A survey drone's battery goes in through an opening in the top of its body, and this lid closes it flush with the curved white shell, in sun and rain. The opening is 207 mm wide and runs from y = 121.5 to 472.5 behind the nose, with a half-round front and rear corners of 45.5 radius; a foam seal 4 wide runs round it, a hinge at the front edge brings two M2.5 screws 18 apart at y = 128.3, and a spring bolt under the lid has a 2.6 mm knob stem on the centreline that moves from y = 440 to 434. Suction in flight and the seal's push lift the lid with about 57 N together, plywood stiffeners will be bonded beneath it, and 200 are needed a year.

The lid must continue the shell's double curve, weigh little and stand weather without paint. White ASA sheet does this, vacuum-formed over a one-sided tool and routed to outline. An injection mould would never pay at 200 a year.

The wall is 0.8 mm. Over about 66,000 mm² that weighs some 57 g. Such a sheet can't hold its shape against 57 N alone, so it relies on the stiffeners bonded beneath and stays free of ribs that forming couldn't make.

The outline is 205 x 349 mm, which leaves a 1 mm gap all round for forming and routing errors and for growth in the sun. The seal lies under the edge, so the gap needn't be tight.

Two 2.9 mm holes take the hinge screws. The knob's slot is 10.4 x 4 mm: 6 mm of travel plus the stem, with 0.9 mm spare at each end and 0.7 mm at each side.

CAD program (FreeCAD, mm):

```python
"""Main hatch."""

import math

import FreeCAD as App
import Part
from FreeCAD import Vector

WALL = 0.6
SEAM = 0.06  # half the glue line between an upper and a lower skin
ROOT = 200  # wing seam
CHORD_STEPS = (0, 0, 0.08, 0.24, 0.44, 0.64, 0.84, 1, 1)
BODY_ROWS = (
    (0, 2, 985, 152, 145, (26, 72, 99, 94, 62, 40, 23)),
    (18, 2, 980, 152, 145, (23, 70, 98, 93, 62, 39, 22)),
    (33, 5, 915, 157, 145, (18, 63, 92, 92, 64, 39, 20)),
    (57, 21, 848, 164, 144, (14, 54, 82, 87, 65, 41, 16)),
    (87, 58, 784, 171, 143, (11, 48, 69, 78, 58, 39, 7)),
    (121, 116, 733, 176, 142, (10, 41, 54, 64, 44, 32, 2)),
    (155, 180, 704, 178, 141, (10, 31, 38, 42, 29, 18, 0.5)),
    (181, 219, 697, 179, 141, (10, 26, 35, 31, 21, 12, 0.3)),
    (ROOT, 231, 702, 179, 142, (10, 27, 32, 27, 17, 7, 0.3)),
)
SECTION_POINTS = 24
HATCH_FRONT, HATCH_BACK, HATCH_HALF, HATCH_CORNER = 122, 472, 103, 45
HATCH_GAP = 0.5  # each side of the outline
HATCH_WALL = 0.8
HATCH_INSIDE = WALL - HATCH_WALL
HINGE_LONG = 26
HINGE_WIDE = 21
HINGE_PITCH = 18
HINGE_REACH = 6.5
CATCH_BACK, CATCH_TRAVEL = 32, 6  # from the hatch's rear edge to the knob
CATCH_HOUSING = (10, 30, 11)


def blend(values, t):
    """A clamped cubic B-spline over these control values, at t from 0 to 1."""
    spans = len(values) - 3
    knot = lambda k: min(max(k - 3, 0), spans) / spans
    first = min(max(int(t * spans), 0), spans - 1)
    d = list(values[first:first + 4])
    for level in (1, 2, 3):
        for j in range(3, level - 1, -1):
            a, b = knot(first + j), knot(first + j + 4 - level)
            d[j] = d[j - 1] + (d[j] - d[j - 1]) * (t - a) / (b - a)
    return d[3]


def solve(rising, goal, low=0.0, high=1.0):
    """Where a rising function reaches its goal."""
    for _ in range(14):
        middle = (low + high) / 2
        low, high = (middle, high) if rising(middle) < goal else (low, middle)
    a, b = rising(low), rising(high)
    return low + (high - low) * min(max((goal - a) / (b - a), 0), 1)


stations = {}


def station(x):
    """The row of the cage at x, as one flat list without x, blended in the body."""
    x = abs(x)
    if x not in stations:
        rows = [(*r[:5], *r[5]) for r in BODY_ROWS]
        columns = list(zip(*[(-r[0], *r[1:]) for r in rows[:0:-1]], *rows))
        t = solve(lambda t: blend(columns[0], t), x)
        stations[x] = [blend(column, t) for column in columns[1:]]
    return stations[x]


def chord_y(x, share):
    front, back = station(x)[:2]
    return front + (back - front) * share


def along(share):
    """The section's parameter at a share of the chord."""
    return solve(lambda v: blend(CHORD_STEPS, v), share)


def rise(x, v):
    return blend((0, *station(x)[4:], 0), v) + SEAM


def inner(x, v):
    share, row = blend(CHORD_STEPS, v), station(x)
    return Vector(x, chord_y(x, share), row[2] + (row[3] - row[2]) * share + rise(x, v))


def normal(x, v):
    spanwise = inner(x + 0.05, v) - inner(x - 0.05, v)
    n = spanwise.cross(inner(x, v + 1e-4) - inner(x, v - 1e-4))
    n.normalize()
    return n


def skin(x, v, out=0.0):
    """A point of the upper skin, so far outside its inner surface."""
    return inner(x, v) + normal(x, v) * out


def over(x, y, out):
    """Station and parameter of the skin's point that lies over x, y."""
    at_x, at_y = x, y
    for _ in range(4):
        front, back = station(at_x)[:2]
        found = at_x, along((at_y - front) / (back - front))
        point = skin(*found, out)
        at_x, at_y = at_x + x - point.x, at_y + y - point.y
    return found


def height(x, y, out=WALL):
    return skin(*over(x, y, out), out).z


def tangent(x, y):
    """The plane that touches the outside of the skin at x, y; its x axis runs along x in plan."""
    n = normal(*over(x, y, WALL))
    x_dir = Vector(1, 0, -n.x / n.z)
    return App.Placement(Vector(x, y, height(x, y)), App.Rotation(x_dir, n.cross(x_dir), n, "ZXY"))


def moved(plane, x=0.0, y=0.0, z=0.0):
    return plane * App.Placement(Vector(x, y, z), App.Rotation())


def resting(plane, long, wide, out, pick, clear):
    """The plane moved along its normal until a plate of that size just clears the skin: from outside with max, from inside with min."""
    spots = [plane.multVec(Vector(i * long / 2, j * wide / 2, 0)) for i in (-1, 0, 1) for j in (-1, 0, 1)]
    z_dir = plane.Rotation.multVec(Vector(0, 0, 1))
    return moved(plane, z=pick((height(p.x, p.y, out) - p.z) * z_dir.z for p in spots) + clear)


def on_skin(plane, long, wide):
    return resting(plane, long, wide, WALL, max, 0.01)


def under_skin(plane, long, wide, inside=0.0):
    return resting(plane, long, wide, inside, min, -0.08)


def curve(points):
    spline = Part.BSplineCurve()
    spline.interpolate(Points=points, Parameters=[float(k) for k in range(len(points))])
    return spline.toShape()


def patch(front, back, halves, out, count=14):
    """Rows of points across the body's top, so far outside its inner surface; halves are the half widths at front, middle and back."""
    rows = []
    for t in (k / count for k in range(count + 1)):
        y = front + (back - front) * t
        half = halves[0] * (1 - t) * (1 - 2 * t) + halves[1] * 4 * t * (1 - t) + halves[2] * t * (2 * t - 1)
        xs = [half * (2 * k / SECTION_POINTS - 1) for k in range(SECTION_POINTS + 1)]
        rows.append([Vector(x, y, height(abs(x), y, out)) for x in xs])
    return rows


def panel(field, low, high):
    """A patch of the body's top between two offsets."""
    wires = []
    for top, bottom in zip(patch(*field, high), patch(*field, low)):
        wires.append(Part.Wire([
            curve(top),
            Part.makeLine(top[-1], bottom[-1]),
            curve(bottom[::-1]),
            Part.makeLine(bottom[0], top[0]),
        ]))
    return Part.makeLoft(wires, True, False, False, 8)


def catch_plane():
    """Under the hatch at the knob, with y aft."""
    plane = tangent(0, HATCH_BACK - CATCH_BACK + 5)
    return moved(under_skin(plane, *CATCH_HOUSING[:2], HATCH_INSIDE), 0, -5)


def hinge_holes(leaf):
    plane = on_skin(tangent(0, HATCH_FRONT), HINGE_LONG, HINGE_WIDE)
    return [(moved(plane, k * HINGE_PITCH / 2, leaf * HINGE_REACH), 2.9) for k in (-1, 1)]


def drills(holes):
    cylinders = []
    for plane, d in holes:
        cylinder = Part.makeCylinder(d / 2, 12)
        cylinder.Placement = moved(plane, z=-8)
        cylinders.append(cylinder)
    return cylinders


def hatch_outline(grow):
    half, centre = HATCH_HALF + grow, HATCH_FRONT + HATCH_HALF
    back, radius = HATCH_BACK + grow, HATCH_CORNER + grow
    nick = radius * (1 - math.sqrt(0.5))
    right, left = Vector(half, centre, 0), Vector(-half, centre, 0)
    right_side, right_back = Vector(half, back - radius, 0), Vector(half - radius, back, 0)
    left_side, left_back = Vector(-half, back - radius, 0), Vector(-half + radius, back, 0)
    return Part.Face(Part.Wire([
        Part.makeLine(right, right_side),
        Part.Arc(right_side, Vector(half - nick, back - nick, 0), right_back).toShape(),
        Part.makeLine(right_back, left_back),
        Part.Arc(left_back, Vector(-half + nick, back - nick, 0), left_side).toShape(),
        Part.makeLine(left_side, left),
        Part.Arc(left, Vector(0, HATCH_FRONT - grow, 0), right).toShape(),
    ]))


def slot(y, long, wide):
    """A slot along y, centred at y, with its overall length."""
    r, reach = wide / 2, (long - wide) / 2
    a, b = Vector(r, y + reach, 0), Vector(-r, y + reach, 0)
    c, d = Vector(-r, y - reach, 0), Vector(r, y - reach, 0)
    return Part.Face(Part.Wire([
        Part.Arc(a, Vector(0, y + long / 2, 0), b).toShape(),
        Part.makeLine(b, c),
        Part.Arc(c, Vector(0, y - long / 2, 0), d).toShape(),
        Part.makeLine(d, a),
    ]))


def hatch_field(beyond):
    return HATCH_FRONT - beyond, HATCH_BACK + beyond, (64, 130, 114)


up = Vector(0, 0, 400)
cover = panel(hatch_field(10), HATCH_INSIDE, WALL)
cover = cover.common(hatch_outline(-HATCH_GAP).extrude(up))
knob_slot = slot(catch_plane().Base.y - CATCH_TRAVEL / 2, CATCH_TRAVEL + 4.4, 4)
cover = cover.cut(knob_slot.extrude(up))
for drill in drills(hinge_holes(1)):
    cover = cover.cut(drill)

result = cover
Part.show(result)
```
